- Closes the side opening of a cast drum that contains a power supply, and carries the mains inlet.
- Datum: middle of the drum's lower rim; x across, y up.
- Drum: flat seat 184.6 mm wide and 53 mm high, round a window 164 mm wide from y = 5 to 48. M3 threads at x = ±87, y = 9 and 42.
- Another drum joins above and a floor below, so nothing may stand past y = 0 or 53.
- Inlet: IEC 60320 C14, body 27.1 × 19.6 mm, centred at x = 44.5, y = 33, in front of the supply's terminals. Two M3 screws, 40 mm apart on its centre line.
- The cord is plugged and pulled by hand; the live parts behind must stay covered.
- Metal that can be touched must be earthed. The drum is bare aluminium, and a wire from the inlet earths it.
- 400 a year, indoors.

This is a flat cover with one cut-out, so it is laser cut from aluminium sheet, 5052-H32, and needs no bends or tools. At 1.5 mm it is stiff enough for plugging, because the drum supports it all round the window. Against a pull only the four screws hold it, 174 mm apart. With 50 N at the inlet the bending moment is 50 × 131.5 × 42.5 / 174 = 1606 Nmm. Beside the opening 32.4 mm of width is left, so the stress is 1606 / (32.4 × 1.5² / 6) = 132 MPa, under the sheet's yield of at least 160 MPa. The panel bows by about 4 mm at most and springs back; that gap is too narrow for a finger.

The outline is 184 × 52.4 mm with 1 mm corners. That leaves 0.3 mm on every side of the seat, so the panel never holds the neighbouring drum or floor off their faces.

The inlet's opening is 27.5 × 20 mm, 0.2 mm clear all round, with 2 mm corners. The inlet's own flange covers that gap. All six holes are 3.4 mm for M3: four to the drum and two for the inlet, at x = 24.5 and 64.5.

Tumbling takes the burr off the cut edges. The panel is then left bare, neither painted nor anodised, because it is earthed through its screws and the drum's seat.

The part in CadQuery (millimetres):

```python
"""Mains panel."""

import cadquery as cq


def grid(xs, ys):
    return [(x, y) for x in xs for y in ys]


SUPPLY_H = 53
PANEL_W = 184
PANEL_T = 1.5
PANEL_SCREW_Y = 87
MAINS_TAPS = grid((-PANEL_SCREW_Y, PANEL_SCREW_Y), (9, 42))
INLET_AT = (44.5, 33)
INLET_W = 27.5
INLET_H = 20
INLET_SCREWS = 40
INLET_HOLES = [(INLET_AT[0] + way * INLET_SCREWS / 2, INLET_AT[1]) for way in (-1, 1)]

inlet = (
    cq.Workplane("XY")
    .center(*INLET_AT)
    .rect(INLET_W, INLET_H)
    .extrude(PANEL_T)
    .edges("|Z")
    .fillet(2)
)
holes = cq.Workplane("XY").pushPoints(MAINS_TAPS + INLET_HOLES).circle(1.7).extrude(PANEL_T)

panel = (
    cq.Workplane("XY")
    .center(0, SUPPLY_H / 2)
    .rect(PANEL_W, SUPPLY_H - 0.6)
    .extrude(PANEL_T)
    .edges("|Z")
    .fillet(1)
    .cut(inlet)
    .cut(holes)
)

result = panel
```
